- Six lit dashes mark the right wing tip of a toy aircraft; this part brings them light from one lamp further inboard.
- Datum: x left, y aft, z up from the floor, so this wing has negative x.
- Openings: for dashes of 1.5 × 4.2 with round ends, 0.1 of play all round, at x −94.4, y −3.4 to 22.6 in steps of 5.2.
- Skin: 0.7 thick. At y 0 its outside is at z 41.3, 37.7 and 31.8 for x −80, −90 and −100; at y 25 it is at 39.8, 36.6 and 31.6.
- Peg: one, 1.6 across, at (−88.8, 10), reaching 6.1 below the outside.
- Lamp: 3 across, 4.2 tall, shining up, with 2 of flange and leg below. Its leads arrive at (−77.5, 4).
- The wing is open underneath; lamp and lens stay above z 30.3.
- 100,000 a year, knocked about in landings.

The wing is too thin at its tip for an upright lamp: the skin there is only about 4 mm above the open underside. The lamp therefore stands inboard, where there is 11 mm, and the part guides its light outward. Clear polystyrene, injection moulded, does this in one piece.

A 3.1 mm socket centres the lamp. It is 0.1 mm wider than the lamp and open downward, so the lamp is glued in. Above it a 90° conical pit turns the beam sideways into an arm 1.1 mm thick, which widens into a strip under the dashes. Six blocks rise from the strip, flush with the skin. Their tops are frosted and all else stays clear: the light runs nearly along the guide, and a polished top would reflect most of it back.

With a single peg the part could swing, but the six blocks in their openings already fix its position. The peg only has to hold it up, so one collar with a 1.75 mm hole is enough, and 2.4 mm of peg remains to be melted over it. Even brightness along the row is still to be tested.

The model, in CadQuery:

```python
"""Wing lens right."""

import math
import cadquery as cq

WING_SKIN = 0.7  # top of the wings, measured upright
DRAFT = 1
SLIP = 0.1  # clearance a side between mouldings
LOW, HIGH = 20, 66  # the skin lies between these levels
AFT_WING = ((25, 40, 55, 70, 80, 90, 100), {
    -28: (48, 47.6, 46.6, 44, 41.6, 38.2, 32.4), 0: (47.5, 47.2, 46.2, 43.9, 41.3, 37.7, 31.8), 25: (44.6, 44.2, 43.8, 42, 39.8, 36.6, 31.6),
    50: (41.4, 40.9, 40, 38.2, 36.3, 34.2, 31.6), 75: (40, 39.3, 36.8, 34.6, 33.6, 32.6, 31.4),
    98: (40.3, 39.2, 36.7, 34.5, 33.4, 32.4, 31.4), 120: (40.3, 39, 36.4, 34.4, 33.4, 32.4, 31.4)})
WING_DASHES, WING_DASH, WING_DASH_FIRST, WING_DASH_STEP = 6, (1.5, 4.2), (94.4, -3.4), (0, 5.2)
WING_LENS_BACK = [(92, -6.4), (95.7, -6.4), (95.7, 25.6), (92, 25.6), (90.5, 15), (86.2, 12.4), (85.4, 8), (74.6, 7), (74.6, 1), (90.5, 0)]
WING_PEGS = [(88.8, 10)]
WING_LAMP = (77.5, 4)
PEG_L = 3.7
PEG_HOLE = 1.75
COLLAR_D = 3.7
LAMP_D = 3
LAMP_H = 4.2
LAMP_DROP = 7.4
GUIDE_T, MIRROR_R = 1.1, 1.1  # light guides, and the 90 degree cone that turns the lamp's light into them


def lean(height, angle=DRAFT):
    return height * math.tan(math.radians(angle))


def turned(profile, x=0, y=0):
    """A polygon in r and z, revolved about the upright through x, y."""
    return cq.Workplane("XZ", origin=(x, y, 0)).polyline(profile).close().revolve(360, (0, 0, 0), (0, 1, 0))


def cone(x, y, d0, z0, d1, z1):
    return turned([(0, z0), (d0 / 2, z0), (d1 / 2, z1), (0, z1)], x, y)


def under_grid(grid, depth=50):
    """All that lies under a smooth surface through rows of points."""
    top = cq.Face.makeSplineApprox(grid, tol=0.05, minDeg=3, maxDeg=3)
    return cq.Workplane(obj=cq.Solid.extrudeLinear(top, cq.Vector(0, 0, -depth)))


def under_table(table):
    columns, rows = table
    return under_grid([[cq.Vector(x, y, z) for x, z in zip(columns, heights)] for y, heights in rows.items()])


def height(shape, x, y):
    """The level of a shape's top at x, y."""
    upright = cq.Edge.makeLine(cq.Vector(x, y, LOW), cq.Vector(x, y, HIGH))
    return max(vertex.Z for vertex in upright.intersect(shape.val()).Vertices())


def pilot_hole(x, y, z, depth, d):
    """A cored hole with a lead-in; it runs up from z, or down if depth is negative."""
    way = math.copysign(1, depth)
    return turned([(0, z - 0.2 * way), (d / 2 + 0.3, z - 0.2 * way), (d / 2, z + 0.3 * way), (d / 2, z + depth), (0, z + depth)], x, y)


def dashes(count, size, first, step):
    """A row of round-ended windows, as upright bars."""
    return (
        cq.Workplane("XY", origin=(0, 0, LOW))
        .pushPoints([(first[0] + k * step[0], first[1] + k * step[1]) for k in range(count)])
        .rect(*size)
        .extrude(HIGH - LOW)
        .edges("|Z")
        .fillet(0.4 * size[0])
    )


BACK_TOP, BACK_MIDDLE = 0.05, 0.45  # under the skin
wing = under_table(AFT_WING)


def below(gap):
    """All that lies this far under the wing's skin."""
    return wing.translate((0, 0, -gap - WING_SKIN))


# A back plate that follows the wing, with blocks that rise flush with it
back = cq.Workplane("XY", origin=(0, 0, LOW)).polyline(WING_LENS_BACK).close().extrude(HIGH - LOW)
blocks = dashes(WING_DASHES, WING_DASH, WING_DASH_FIRST, WING_DASH_STEP)
lens = (
    back.intersect(below(BACK_TOP))
    .union(blocks.intersect(wing))
    .cut(below(BACK_TOP + GUIDE_T))
)

# Collars for the pegs
levels = [(x, y, height(wing, x, y) - PEG_L) for x, y in WING_PEGS]
stubs = [cone(x, y, COLLAR_D, z, COLLAR_D + 0.2, z + 6) for x, y, z in levels]
holes = [pilot_hole(x, y, z + 3.2, -5, PEG_HOLE) for x, y, z in levels]

# The lamp's socket, under a conical mirror
lamp_top = height(wing, *WING_LAMP)
z, socket = lamp_top - LAMP_DROP, LAMP_D + SLIP + 2 * GUIDE_T
apex = lamp_top - WING_SKIN - BACK_TOP - MIRROR_R
stubs.append(cone(*WING_LAMP, socket, z, socket + 2 * lean(8), z + 8))
holes.append(pilot_hole(*WING_LAMP, z, LAMP_H + 0.1, LAMP_D + SLIP))
holes.append(cone(*WING_LAMP, 0.2, apex, 0.2 + 4 * MIRROR_R, apex + 2 * MIRROR_R))

for stub in stubs:
    lens = lens.union(stub.intersect(below(BACK_MIDDLE)))
for hole in holes:
    lens = lens.cut(hole)

result = lens.mirror("YZ")
```
